- Backbone of a suction pool cleaner: joins foot, valve cassette, float and weight. 30,000 a year.
- Datum: foot axis at the floor. The tube axis starts 37 mm behind it and leans 45° forward; stations run along it.
- Footpad: holds a 3.3 mm plate at height 32 mm, under a soft lip. Lip opening corners (x, y): (−56, ±23), (−23, ±56), (21, ±56), (61, ±32).
- Cassette: 44.6 mm end at station 68.6, 56.4 mm body, inserted from above. Its rubber lip seats on a cone, 37 to 44 mm, stations 62.5 to 66.5. Inlet 33 mm.
- Hand nut: 57 mm root, right-hand thread, 4 mm pitch, 1.4 mm high; its rim lands at station 263.
- Float 60.8 × 27.8 mm, 34 mm thick at its middle, at x −36, height 131; weight 63.4 × 23.4 × 27.9 mm at x 189.5, height 102. Long sides rise forward at 62°; each has a snap groove at its centre, 24.4 × 2 mm and 0.7 mm deep.
- Load: 100 N up the tube. Light, sun, pool water.
- No unscrewing moulds.

The float and weight lie on opposite sides of the tube, so I run one loop round each and let both tie the collar to the foot. Each loop is an I-section: 3 mm bands, 30 mm wide or more, on a 4 mm web with windows to save mass. Half the 100 N, up to about 105 mm off the axis, gives 50 × 105 / (80 × 27) = 2.4 MPa beside the weight, which is low.

ASA stands the sun. The mould parts on the plane of the loops, and slides form the socket and the inlet. The collar's thread forms on a loose core, unscrewed after ejection; the thread rises out of the bore's floor, so that the core can unscrew.

The plate reaches 2.5 mm under the footpad's lip, and a 2 mm chamfer below spreads the lip on the way in. Each pocket has two 0.6 mm beads to snap its insert in place. The collar's bore guides the cassette with about 0.3 mm a side at its tight end.

CAD program (build123d, mm):

```python
"""Frame."""

import functools
import math
from build123d import *

DRAFT = 0.75                            # degrees, on walls
CORE_DRAFT = 0.55                       # degrees, in bores
LEAN = 45
TUBE_X = -37
SEAT_AT = 62.5
SOCKET_STEP_AT = 72
SOCKET_TOP_AT = 82
COLLAR_AT, SHOULDER_AT, COLLAR_TOP_AT = 222, 247.5, 263
TIP_AT = 494
LIP = [(-56, 23), (-23, 56), (21, 56), (61, 32)]
PLATE_Z, PLATE_T = 32, 3.3
PLATE_LAP = 2.5
PLATE_LEAD = 2
BAND_T, BAND_HALF, WEB_T = 3, 15, 4
BACK_FLARE = [(0, 16.5), (75, 18), (125, 23.5)]      # height above the tube's axis, half width of the large loop's back
SOCKET_R, SOCKET_BORE_R, THROAT_R, THROAT_Z, SEAT_T = 26, 22.5, 16.5, 23, 2.8
COLLAR_R, SOCKET_BLEND = 32.5, 2
POCKET_ANGLE = 62
FLOAT_X, FLOAT_Z, FLOAT_L, FLOAT_W = -36, 131, 61, 28
FLOAT_HALF, FLOAT_RAKE, FLOAT_RISE = 17, 12, 1.7     # its faces lean across and along it, in degrees
WEIGHT_X, WEIGHT_Z, WEIGHT_L, WEIGHT_W, WEIGHT_HALF = 189.5, 102, 63.6, 23.6, 14
BEAD_H = 0.6
BEAD_W = 1.6
BEAD_L = 24
BEAD_LEAD = 0.3
CLIP_L, CLIP_H, CLIP_PITCH = 10, 2, 37
CLIPS = [(-CLIP_PITCH / 2, 1), (CLIP_PITCH / 2, 1), (0, -1)]  # along the weight's pocket, and on which side
KEEL = [(-73, 98, 0), (-39, 179, 22), (88, 221, 0)]
KEEL_HALF, KEEL_H, CREST_R = 8, 8.3, 1.1
WINDOWS = [
    [(77, 208, 3), (99, 218.5, 14), (116, 206.5, 3), (99, 190, 3), (89, 195.5, 8), (81, 195, 3)],
    [(31, 190, 3), (73, 207.5, 3), (78, 194, 3), (36, 177, 3)],
    [(-21, 167, 3), (27.5, 188, 3), (32, 174, 3), (-7.5, 157.5, 3)],
    [(-63.5, 102, 3), (-39, 88, 4), (-52, 70, 3), (-74, 82, 8)],
    [(-39, 79, 3), (-13, 68.5, 3), (-25, 55, 3), (-49.5, 68, 3)],
    [(156, 138.5, 3), (169, 153, 3), (194, 153, 3), (183, 132, 3), (173, 137.5, 8)],
    [(199, 153, 3), (226, 155, 8), (215, 132, 3), (193.5, 143.5, 3)],
    [(75, 54, 3), (95, 69.5, 4), (126.5, 71.5, 3), (126.5, 56.5, 3)],
    [(131, 57, 3), (131, 72, 3), (155.5, 74, 4), (179, 59.5, 3)],
]
LIP_R = 22
LIP_FACE_R = 18.5
LIP_CONE_H = 4
NUT_WASHER_T = 1.5
PITCH, THREAD_H, CREST_W, FLANK, THREAD_PLAY = 4, 1.4, 1, 30, 0.3
RUN_OUT = 15                            # degrees, over which the end of a thread sinks into its wall
HAND_ROOT_R, HAND_TURNS = 28.5, 2.5
NUT_RIM_R = 31.6                        # the rim locks on the collar's top as the diaphragm's lip is squeezed by 0.9, a fifth
HAND_NUT_AT = SHOULDER_AT + NUT_WASHER_T
FLANK_STEP = CREST_W + (THREAD_H - THREAD_PLAY) * math.tan(math.radians(FLANK)) + 0.04  # from a thread to the one that it bears on
HAND_THREAD_Z = 2
ON_FLOOR = (Align.CENTER, Align.CENTER, Align.MIN)


def taper(length, angle=CORE_DRAFT):
    return length * math.tan(math.radians(angle))


def on_tube(station, turn=0):
    return Location((TUBE_X, 0, 0), (0, 90 - LEAN, 0)) * Location((0, 0, station), (0, 0, turn))


def by_tube(station, above):
    """(x, z) of a place in the plane of the loops."""
    place = (on_tube(station) * Pos(-above, 0, 0)).position
    return place.X, place.Z


def pocket(x, z):
    """X runs along a pocket, Y across it toward the rear, Z toward -y."""
    return Plane.XZ.location * Location((x, z, 0), (0, 0, POCKET_ANGLE))


FLOAT_PLACE, WEIGHT_PLACE = pocket(FLOAT_X, FLOAT_Z), pocket(WEIGHT_X, WEIGHT_Z)


def by_pocket(place, along, across):
    point = (place * Pos(along, across)).position
    return point.X, point.Z


FLOAT_SIDE, WEIGHT_SIDE = FLOAT_W / 2 + BAND_T - 0.2, WEIGHT_W / 2 + BAND_T - 0.2
BACK_BAND = [(-12, 40, 0), (*by_pocket(FLOAT_PLACE, -68, FLOAT_SIDE), 14), (*by_pocket(FLOAT_PLACE, 38, FLOAT_SIDE), 12),
             (*by_tube(COLLAR_TOP_AT - 0.7, 61), 22), (*by_tube(COLLAR_TOP_AT - 0.7, 25), 0)]
HANDLE_BAND = [(*by_tube(COLLAR_AT + 0.7, 26), 0), (*by_tube(COLLAR_AT + 0.7, 47), 15), (*by_pocket(FLOAT_PLACE, 33, -FLOAT_SIDE), 6),
               (*by_pocket(FLOAT_PLACE, -41, -FLOAT_SIDE), 10), (*by_tube(SOCKET_TOP_AT - 1, 19), 0)]
NOSE_BAND = [(*by_tube(COLLAR_TOP_AT - 0.7, -25), 0), (*by_tube(COLLAR_TOP_AT - 0.7, -35), 3), (*by_pocket(WEIGHT_PLACE, 76, -WEIGHT_SIDE - 1), 16),
             (*by_pocket(WEIGHT_PLACE, -48, -WEIGHT_SIDE - 1), 13), (57, 45, 8), (57, PLATE_Z + 1, 0)]
CHIN_BAND = [(29.5, PLATE_Z + 3.2, 0), (93, 78, 12), (*by_pocket(WEIGHT_PLACE, -32, WEIGHT_SIDE), 5), (*by_pocket(WEIGHT_PLACE, 22, WEIGHT_SIDE), 11),
             (*by_tube(COLLAR_AT + 0.7, -37), 3), (*by_tube(COLLAR_AT + 0.7, -26), 0)]


def corners(points):
    """A face through (x, y) or (x, y, corner radius)."""
    area = sum(a[0] * b[1] - a[1] * b[0] for a, b in zip(points, points[1:] + points[:1]))
    with BuildSketch(mode=Mode.PRIVATE) as sketch:
        Polygon(*[p[:2] for p in (points if area > 0 else points[::-1])], align=None)
        for x, y, *radius in points:
            if radius and radius[0] > 0:
                fillet(sketch.vertices().sort_by_distance((x, y, 0))[0], radius[0])
    return sketch.sketch.face()


def beside(path, gap):
    """The path that runs gap to the right of this one."""
    ways = [(Vector(b[:2]) - Vector(a[:2])).normalized() for a, b in zip(path, path[1:])]
    shifted = []
    for (x, y, radius), before, after in zip(path, ways[:1] + ways, ways + ways[-1:]):
        mitre = (before + after) * gap / (1 + before.dot(after))
        shifted.append((x + mitre.Y, y - mitre.X, radius and radius + gap * math.copysign(1, before.cross(after).Z)))
    return shifted


def strip(path, left, right):
    return corners(beside(path, left) + beside(path, right)[::-1])


def both_sides(half, radius=0):
    return [(x, y, radius) for x, y in half] + [(x, -y, radius) for x, y in half[::-1]]


def turned(profile):
    """A body of revolution about Z through (r, z) or (r, z, corner radius)."""
    with BuildPart(mode=Mode.PRIVATE) as body:
        revolve(Plane.XZ * corners(profile), Axis.Z)
    return body.part


def drafted(face, half, angle=DRAFT):
    """A prism that narrows both ways from its face in XY; it widens if the angle is negative."""
    with BuildPart(mode=Mode.PRIVATE) as body:
        extrude(face, half, taper=angle)
        mirror(about=Plane.XY)
    return body.part


def oblong(length, width, radius):
    return corners(both_sides([(-length / 2, width / 2), (length / 2, width / 2)], radius))


def thread(wall_r, height, z, angle, turns):
    """A ridge that stands on a round wall, inward if its height is negative, and climbs from z and that angle."""
    def section(turned_by, high):
        sunk = math.copysign(0.6, height)
        crest, foot = CREST_W / 2, CREST_W / 2 + taper(abs(high + sunk), FLANK)
        outline = [(wall_r - sunk, -foot), (wall_r + high, -crest), (wall_r + high, crest), (wall_r - sunk, foot)]
        return Location((0, 0, z + PITCH * turned_by / 360), (0, 0, angle + turned_by)) * (Plane.XZ * corners(outline))

    with BuildPart(mode=Mode.PRIVATE) as ridge:
        for k in range(round(2 * turns)):
            path = Location((0, 0, z + k * PITCH / 2), (0, 0, angle + 180 * k)) * Edge.make_helix(PITCH, PITCH / 2, wall_r)
            sweep(section(180 * k, height), path, is_frenet=True)
        for end, way in ((0, -1), (360 * turns, 1)):
            loft([section(end, height), section(end + way * RUN_OUT, -height / 10)], ruled=True)
    return ridge.part


def female_thread(root_r, z, turns, late=0):
    """The mate of the male thread with this root, begun so many degrees later; its crest clears that root by THREAD_PLAY."""
    return thread(root_r + THREAD_H + THREAD_PLAY, -THREAD_H, z + PITCH * late / 360, 90 + late, turns)


def band(path, half):
    return Plane.XZ * drafted(strip(path, 0, BAND_T), half)


def eased(body, radius=0.8):
    """The band with its free edges rounded."""
    rims = [f for f in body.faces() if abs(f.normal_at().Y) > 0.9]
    return body.fillet(radius, [e for f in rims for e in f.edges() if e.length > BAND_T + 0.5 or e.geom_type != GeomType.LINE])


def float_face(side, inset=0):
    """The plane of one face of the float, in its pocket's frame."""
    normal = Vector(-taper(1, FLOAT_RISE), -taper(1, FLOAT_RAKE), side)
    return Plane((0, 0, side * (FLOAT_HALF - inset)), z_dir=normal)


def back_band():
    """The outer band of the large loop, which widens toward the keel's peak."""
    with BuildPart(mode=Mode.PRIVATE) as body:
        with BuildSketch(Plane(on_tube(0))):
            with BuildLine():
                near, far = ThreePointArc([(-above, half) for above, half in BACK_FLARE]), BACK_FLARE[-1]
                mirror(near, Plane.XZ)
                for above, half in (BACK_FLARE[0], far):
                    Line((-above, half), (-above, -half))
            make_face()
        extrude(amount=COLLAR_TOP_AT + 10)
        add(band(BACK_BAND, far[1] + 1), mode=Mode.INTERSECT)
    return body.part


def keel():
    """The pointed ridge along the back of the large loop, with hollow flanks."""
    with BuildPart(mode=Mode.PRIVATE) as ridge:
        with BuildLine(Plane.XZ) as crest:
            FilletPolyline([p[:2] for p in KEEL], radius=KEEL[1][2])
        start, way = crest.wire() @ 0, crest.wire() % 0
        with BuildSketch(Plane(start, x_dir=(0, 1, 0), z_dir=way)) as section:
            with BuildLine():
                top = CenterArc((0, -CREST_R), CREST_R, 6, 168)
                side = Line(top @ 0, top @ 0 - 2.6 * (top % 0))
                hollow = JernArc(side @ 1, side % 1, 4, 66)
                foot = Line(hollow @ 1, (KEEL_HALF, -KEEL_H))
                flank = [side, hollow, foot]
                mirror(flank, Plane.YZ)
                Line((KEEL_HALF, -KEEL_H), (-KEEL_HALF, -KEEL_H))
            make_face()
        sweep(section.sketch, crest.wire())
        extrude(Plane.XZ * corners(beside(BACK_BAND, 1)), 2 * KEEL_HALF, both=True, mode=Mode.SUBTRACT)
    return ridge.part


def beads(width, play=0):
    """The two beads that stand into a pocket of this width; with play, the grooves for them."""
    with BuildPart(mode=Mode.PRIVATE) as pair:
        with GridLocations(0, width, 1, 2):
            Box(BEAD_L + 2 * play, 2 * (BEAD_H + play), BEAD_W + 2 * play)
    return pair.part


def pocket_walls(length, width, half, extra=0):
    """The block in which the pocket of a float or weight is sunk."""
    with BuildPart(mode=Mode.PRIVATE) as walls:
        add(drafted(Pos(0, -extra / 2) * oblong(length + 2 * BAND_T, width + 2 * BAND_T - 1.2 + extra, 2), half))
    return walls.part


def pocket_room(length, width, entry):
    """The room for a float or weight, less a bead along each side that snaps into its seam.
    entry: the side, along Z, from which it is pressed in, and on which the beads are chamfered."""
    with BuildPart(mode=Mode.PRIVATE) as catches:
        add(beads(width))
        chamfer(catches.edges().filter_by(Axis.X).group_by(Axis((0, 0, 0), (0, 0, entry)))[-1], BEAD_LEAD)
    with BuildPart(mode=Mode.PRIVATE) as room:
        add(drafted(oblong(length, width, 1.5), 26, -CORE_DRAFT))
        add(catches.part, mode=Mode.SUBTRACT)
    return room.part


def clip_blades():
    """The room under the weight's three stop clips, which the far half of the mould reaches through the pocket."""
    with BuildPart(mode=Mode.PRIVATE) as blades:
        with BuildSketch(Plane.XY.offset(WEIGHT_HALF)):
            with Locations([(along, side * (WEIGHT_W - CLIP_H) / 2) for along, side in CLIPS]):
                Rectangle(CLIP_L + 1, CLIP_H + 0.8)
        extrude(amount=-2 * WEIGHT_HALF - 3, taper=-CORE_DRAFT)
    return WEIGHT_PLACE * blades.part


def plate_outline(grow):
    """The opening in the footpad's lip, grown by so much."""
    with BuildSketch(mode=Mode.PRIVATE) as outline:
        add(corners(both_sides(LIP, 2)))
        offset(amount=grow)
    return outline.sketch


def socket_blend():
    """The fillet between socket and plate, behind and at the sides."""
    floor = PLATE_Z + PLATE_T - 0.4
    with BuildPart(mode=Mode.PRIVATE) as blend:
        add(on_tube(0) * turned([(0, 0), (SOCKET_R - 0.6, 0), (SOCKET_R - 0.6, COLLAR_AT), (0, COLLAR_AT)]))
        with Locations((0, 0, floor - 1)):
            Box(6 * SOCKET_R, 3 * SOCKET_R, 1, align=ON_FLOOR)
        split(bisect_by=Plane.XY.offset(floor - 1))
        fillet(blend.edges().filter_by(GeomType.ELLIPSE).filter_by_position(Axis.Z, floor - 0.1, floor + 0.1), SOCKET_BLEND)
        split(bisect_by=Plane.XY.offset(floor + 2 * SOCKET_BLEND), keep=Keep.BOTTOM)
        split(bisect_by=Plane.XY.offset(floor + 0.05))
        split(bisect_by=Plane(on_tube(SOCKET_STEP_AT - 8)), keep=Keep.BOTTOM)
    return blend.part


def socket_bore():
    """The socket from above, down to the cone against which the cassette squeezes the diaphragm's lip."""
    cone_h = LIP_CONE_H * (SOCKET_BORE_R - LIP_FACE_R) / (LIP_R - LIP_FACE_R)
    return on_tube(0) * turned([(0, SEAT_AT), (LIP_FACE_R, SEAT_AT), (SOCKET_BORE_R, SEAT_AT + cone_h),
                                (SOCKET_BORE_R + taper(TIP_AT - SEAT_AT), TIP_AT), (0, TIP_AT)])


def collar_bore():
    """The guide for the cassette, and above it the room for the hand nut's thread."""
    start, floor = COLLAR_AT - 2, HAND_NUT_AT - 0.5
    guide_r, root_r = HAND_ROOT_R + THREAD_PLAY - 0.05, HAND_ROOT_R + THREAD_H + THREAD_PLAY
    return on_tube(0) * turned([(0, start), (guide_r - taper(floor - start), start), (guide_r, floor - 0.8), (root_r, floor),
                                (root_r, COLLAR_TOP_AT - 0.4), (root_r + 0.3, COLLAR_TOP_AT), (root_r + 0.3, COLLAR_TOP_AT + 1), (0, COLLAR_TOP_AT + 1)])


def collar_thread():
    """It runs up out of the bore's floor, so that its core can unscrew, and bears on the upper flank of the hand nut's."""
    return on_tube(HAND_NUT_AT) * female_thread(HAND_ROOT_R, HAND_THREAD_Z + FLANK_STEP - 2 * PITCH, HAND_TURNS + 1.5)


def frame_throat():
    """The inlet from below, through the diaphragm's seat."""
    under_at, throat_r = SEAT_AT - SEAT_T, SOCKET_BORE_R - 0.4
    return on_tube(0) * turned([(0, -10), (throat_r + taper(under_at + 10), -10), (throat_r, SEAT_AT, 0.5),
                                (LIP_FACE_R + 1, under_at, 1), (THROAT_R, under_at), (THROAT_R, SEAT_AT), (0, SEAT_AT)])


@functools.cache
def frame_body():
    with BuildPart() as web:
        for outer, inner in ((BACK_BAND, HANDLE_BAND), (NOSE_BAND, CHIN_BAND)):
            extrude(Plane.XZ * corners(beside(outer, BAND_T / 2) + beside(inner, BAND_T / 2)), WEB_T / 2, both=True)
        for window in WINDOWS:
            extrude(Plane.XZ * corners(window), WEB_T, both=True, mode=Mode.SUBTRACT)
        fillet([e for f in web.faces().filter_by(Plane.XZ) for w in f.inner_wires() for e in w.edges()], 1.2)
    with BuildPart() as float_box:
        add(pocket_walls(FLOAT_L, FLOAT_W, 25))
        for side in (1, -1):
            split(bisect_by=float_face(side), keep=Keep.BOTTOM)
    with BuildPart() as socket:
        add(on_tube(0) * turned([(0, 0), (SOCKET_R - taper(SOCKET_STEP_AT), 0), (SOCKET_R, SOCKET_STEP_AT), (SOCKET_R - 0.6, SOCKET_STEP_AT + 0.6),
                                 (SOCKET_R - 0.6, SOCKET_TOP_AT - 0.2, 0.8), (SOCKET_BORE_R - 1, SOCKET_TOP_AT), (0, SOCKET_TOP_AT)]))
        split(bisect_by=Plane.XY.offset(THROAT_Z))
    with BuildPart() as foot:
        with BuildSketch(Plane.XY.offset(PLATE_Z)):
            add(plate_outline(PLATE_LAP))
        extrude(amount=PLATE_T + 1)
        chamfer(foot.faces().sort_by(Axis.Z)[0].edges(), PLATE_LEAD)
        for side in (1, -1):
            split(bisect_by=Plane((0, 0, PLATE_Z + PLATE_T), z_dir=(0, side * taper(1), 1)), keep=Keep.BOTTOM)
        add(socket.part)
        add(socket_blend())
    with BuildPart() as frame:
        add(web.part)
        add(eased(back_band()))
        for path in (HANDLE_BAND, NOSE_BAND, CHIN_BAND):
            add(eased(band(path, BAND_HALF)))
        add(keel())
        add(FLOAT_PLACE * float_box.part)
        add(WEIGHT_PLACE * pocket_walls(WEIGHT_L, WEIGHT_W, WEIGHT_HALF, extra=1))
        add(foot.part)
        add(on_tube(0) * turned([(0, COLLAR_AT), (COLLAR_R - 5, COLLAR_AT), (COLLAR_R, COLLAR_AT + 0.3, 0.8),
                                 (COLLAR_R, COLLAR_TOP_AT - 0.6), (NUT_RIM_R + 0.2, COLLAR_TOP_AT), (0, COLLAR_TOP_AT)]))
        add(FLOAT_PLACE * pocket_room(FLOAT_L, FLOAT_W, entry=1), mode=Mode.SUBTRACT)
        add(WEIGHT_PLACE * pocket_room(WEIGHT_L, WEIGHT_W, entry=-1), mode=Mode.SUBTRACT)
        with BuildSketch(Plane(WEIGHT_PLACE).offset(WEIGHT_HALF - 0.5)):
            with Locations([(along, side * WEIGHT_W / 2) for along, side in CLIPS]):
                RectangleRounded(CLIP_L, 2 * CLIP_H, 0.8)
        extrude(amount=2.2)
        add(clip_blades(), mode=Mode.SUBTRACT)
        add(socket_bore(), mode=Mode.SUBTRACT)
        add(collar_bore(), mode=Mode.SUBTRACT)
        add(frame_throat(), mode=Mode.SUBTRACT)
    return frame.part


with BuildPart() as frame:
    add(frame_body())
    add(collar_thread())

result = frame.part
```
